The cap closes a toy quadcopter's motor pod from above and covers the motor's leads. Datum: motor axis at the top of the pod's cup, z up, +x away from the craft's middle.

- Motor: can 7.0 mm across, top at z 8.2, with a 2.5 mm nose. The propeller's hub starts at z 9.7. It pulls up with 0.25 N and twists with 1.44 mN m. The winding sheds 1.4 W in hover, so air must reach the can.
- Cup: outer radius 4.75. It stands off the can, and air leaves by two slots near its foot. Its screw column, 3.7 mm across at x 6.3, ends at z -1.5; a 1.4 mm screw comes up through it to z 1.3.
- Spoke on the -x side: 3.4 mm wide at the cup and 3.57 at the ring, top rising from z -0.2 at radius 4.75 to 7.9 at radius 21.4, then level. Two 0.6 mm leads lie in its open groove.
- Guard ring: a pocket 2.6 mm wide from radius 23.5, z 7.9 to 9.0, closed from above later.

Tools have no side cores. 800,000 a year.

The forces are small; heat and handling decide the shape. It is one ABS moulding that traps the motor, covers the leads and needs a single screw.

A 1.0 mm roof stops the can, with a 2.8 mm hole for its nose, and leaves 0.5 mm under the propeller's hub. Three crush ribs, 6.9 mm across, grip the can's top 2.4 mm. Below them the bore stands at least 0.13 mm off the can. Three slots, open at the top and 1.8 mm wide there, let the propeller's wash in along it. Being open upward, they need no side core.

The screw boss reaches down beside the cup to the column, which gives the screw 2.8 mm of grip, point included. Two side tabs reach 1.1 mm below the cup's rim and locate the cap. A gabled arm runs out over the spoke and closes the groove. Its 2.4 mm tip lies in the ring's pocket, so the far end is held without a second screw.

The part in build123d (millimetres):

```python
"""Motor cap. Here z = 0 lies 17.4 mm below the top of the pod's cup, the brief's datum."""

import math
from build123d import *

DRAFT = 1.0
BLEND = 0.4
ON_FLOOR = (Align.CENTER, Align.CENTER, Align.MIN)
BORE_R = 23.5
CHANNEL_R = 24.5
SEAM_Z = 26.4
CUP_TOP = 17.4
CAP_TOP = 26.6
CAP_ROOF = 1.0
CUP_R = 4.75
CAP_R = 4.8
CAP_TOP_R = 4.55
SLOT_ANGLES = (60, -60)
CAP_SLOT_W = 1.8
CAP_SLOT_Z = 22.2
SLOT_R = 2.8
SPOKE_ROOT_Z = 17.2
SPOKE_TOP_Z = 25.3
SPOKE_KNEE = 21.4
RIDGE_W = 0.3
ARM_W, ARM_RIDGE_Z, ARM_ROOF, ARM_EAVES = 3.4, (21.8, 27.1), 1.1, 0.95
DUCT_R = 6.2
DUCT_W = 1.4
LUG_R, POD_BOSS_D, COLUMN_Z, POD_BOSS_TOP = 6.3, 3.7, 12.7, 19.9
COLUMN_TOP = 15.9  # the cap's boss reaches below the cup's top to give its screw two diameters of grip, point included
TAB_W, TAB_R, TAB_Z = 1.7, 5.7, (16.3, 20.0)
COLLAR_W, COLLAR_Z = 4.4, 19.8
MOTOR_D = 7.0
MOTOR_NOSE_D = 2.5
MOTOR_Z = CAP_TOP - CAP_ROOF
SEAT_D, SEAT_L, CRUSH_R = MOTOR_D - 0.1, 2.4, 0.45  # three crush ribs grip the can's top end
SLEEVE_R = MOTOR_D / 2 + 0.15  # cup and cap stand off the can, so that the propeller's wash passes from the cap's slots to the cup's
PILOT_D = 1.1
POD_SCREW_L = 6.0


def beam(rows):
    """A bar along x through rows of x, underside, top, width below, width above and, for a gabled one, the height of its roof."""
    with BuildPart() as bar:
        for x, low, high, below, above, *roof in rows:
            top = [(above / 2, high - roof[0]), (RIDGE_W / 2, high), (-RIDGE_W / 2, high), (-above / 2, high - roof[0])] if roof else [(above / 2, high), (-above / 2, high)]
            with BuildSketch(Plane.YZ.offset(x)):
                Polygon((-below / 2, low), (below / 2, low), *top, align=None)
        loft(ruled=True)
    return bar.part


def spoke_top(r):
    return SPOKE_ROOT_Z + (min(r, SPOKE_KNEE) - CUP_R) * (SPOKE_TOP_Z - SPOKE_ROOT_Z) / (SPOKE_KNEE - CUP_R)


def turned(*profile):
    with BuildPart() as body:
        with BuildSketch(Plane.XZ):
            Polygon(*profile, align=None)
        revolve(axis=Axis.Z)
    return body.part


def screw_lug(grow=0.0):
    """The section of a pod's screw column and of the cap's boss on it."""
    with BuildSketch() as lug:
        with Locations((LUG_R, 0)):
            Circle(POD_BOSS_D / 2 + grow)
            Rectangle(LUG_R - CUP_R + 0.6, POD_BOSS_D - 1.2 + 2 * grow, align=(Align.MAX, Align.CENTER))
    return lug.sketch


def crush_ribs(root, end):
    """Three ribs round the motor's can, with a lead-in beyond their end.."""
    way = math.copysign(1, end - root)
    with BuildPart() as ribs:
        with BuildSketch(Plane.XY.offset(root)):
            with PolarLocations(SEAT_D / 2 + CRUSH_R, 3):
                Circle(CRUSH_R)
        extrude(amount=end - root + 1.5 * way)
        add(turned((0, end - 0.4 * way), (SEAT_D / 2 - 0.1, end - 0.4 * way), (SEAT_D / 2 + 0.5, end + 2 * way), (0, end + 2 * way)), mode=Mode.SUBTRACT)
    return ribs.part


def slots(angles, width, z0, z1, end_r=0.0):
    """Cooling slots that open from z0 toward z1; those that open upward may have a round end."""
    with BuildPart() as cutters:
        with BuildSketch(Plane.XY.offset(z0)):
            with Locations(*[Rot(0, 0, angle) * Pos(SLOT_R + 2, 0) for angle in angles]):
                RectangleRounded(4, width - 0.3, max(0.4, end_r + 0.1))
        extrude(amount=z1 - z0, taper=-2 * DRAFT)
        if end_r:
            fillet(cutters.edges().group_by(Axis.Z)[0], end_r)
    return cutters.part


def arm_ridge(r):
    return ARM_RIDGE_Z[0] + (r - CUP_R) * (ARM_RIDGE_Z[1] - ARM_RIDGE_Z[0]) / (BORE_R - CUP_R)


def cap_room():
    """Round the motor's can, and under the arm over the leads.."""
    with BuildPart() as room:
        add(turned((0, CUP_TOP - 2), (SLEEVE_R + 0.25, CUP_TOP - 2), (SLEEVE_R + 0.25, CUP_TOP), (SLEEVE_R + 0.13, CUP_TOP + 0.3), (SLEEVE_R - 0.02, MOTOR_Z), (0, MOTOR_Z)))
        add(beam([(r, CUP_TOP - 2, arm_ridge(r) - ARM_ROOF - 0.15, DUCT_W + 0.05, DUCT_W - 0.15) for r in (MOTOR_D / 2 - 0.5, SPOKE_KNEE - 3)]), rotation=(0, 0, 180))
    return room.part


with BuildPart() as cap:
    with Locations((0, 0, CUP_TOP)):
        Cone(CAP_R, CAP_TOP_R, CAP_TOP - CUP_TOP, align=ON_FLOOR)
    fillet(cap.edges().group_by(Axis.Z)[-1], 0.9)

    # Screw boss and side tabs reach down beside the cup
    with BuildPart():
        with BuildSketch(Plane.XY.offset(COLUMN_TOP)):
            add(screw_lug())
        extrude(amount=CUP_TOP + 0.3 - COLUMN_TOP)
        extrude(faces().sort_by(Axis.Z)[-1], amount=POD_BOSS_TOP - CUP_TOP - 0.3, taper=DRAFT)
        fillet(edges().group_by(Axis.Z)[-1], BLEND)
        with BuildSketch(Plane.YZ) as tab:
            Polygon((CUP_R - 0.5, TAB_Z[0]), (TAB_R, TAB_Z[0]), (TAB_R, TAB_Z[1] - 1.2), (CUP_R + 0.3, TAB_Z[1]), (CUP_R - 0.5, TAB_Z[1]), align=None)
            fillet(tab.vertices().group_by(Axis.X)[-1].sort_by(Axis.Y)[-1], 2.0)
            mirror(about=Plane.YZ)
        extrude(amount=TAB_W / 2, both=True)
        Cylinder(CUP_R + 0.1, CUP_TOP, align=ON_FLOOR, mode=Mode.SUBTRACT)

    # The gabled arm covers the inboard spoke; its tip is caught in the ring's seam
    with BuildPart():
        add(beam([(r, spoke_top(r), arm_ridge(r), ARM_W, ARM_W - 0.14, min(ARM_ROOF, arm_ridge(r) - spoke_top(r) - ARM_EAVES)) for r in (CUP_R - 1, SPOKE_KNEE - 3, SPOKE_KNEE, BORE_R - 0.2)]), rotation=(0, 0, 180))
        add(beam([(r, SPOKE_TOP_Z, SEAM_Z - 0.03, ARM_W - 1, ARM_W - 1) for r in (BORE_R - 0.6, CHANNEL_R)]), rotation=(0, 0, 180))
        add(beam([(r, spoke_top(r), COLLAR_Z, COLLAR_W, COLLAR_W - 0.3) for r in (CUP_R - 1, DUCT_R)]), rotation=(0, 0, 180))
        split(bisect_by=Plane.XY.offset(CUP_TOP), keep=Keep.TOP)
    add(cap_room(), mode=Mode.SUBTRACT)
    add(crush_ribs(MOTOR_Z, MOTOR_Z - SEAT_L))
    add(slots((*SLOT_ANGLES, 180), CAP_SLOT_W, CAP_SLOT_Z, CAP_TOP + 0.5, CAP_SLOT_W / 3), mode=Mode.SUBTRACT)
    with Locations((0, 0, CAP_TOP)):
        Hole(MOTOR_NOSE_D / 2 + 0.15, CAP_ROOF)
    with Locations((LUG_R, 0, COLUMN_TOP)):
        Cylinder(PILOT_D / 2, COLUMN_Z + POD_SCREW_L + 0.5 - COLUMN_TOP, align=ON_FLOOR, mode=Mode.SUBTRACT)

result = cap.part
```
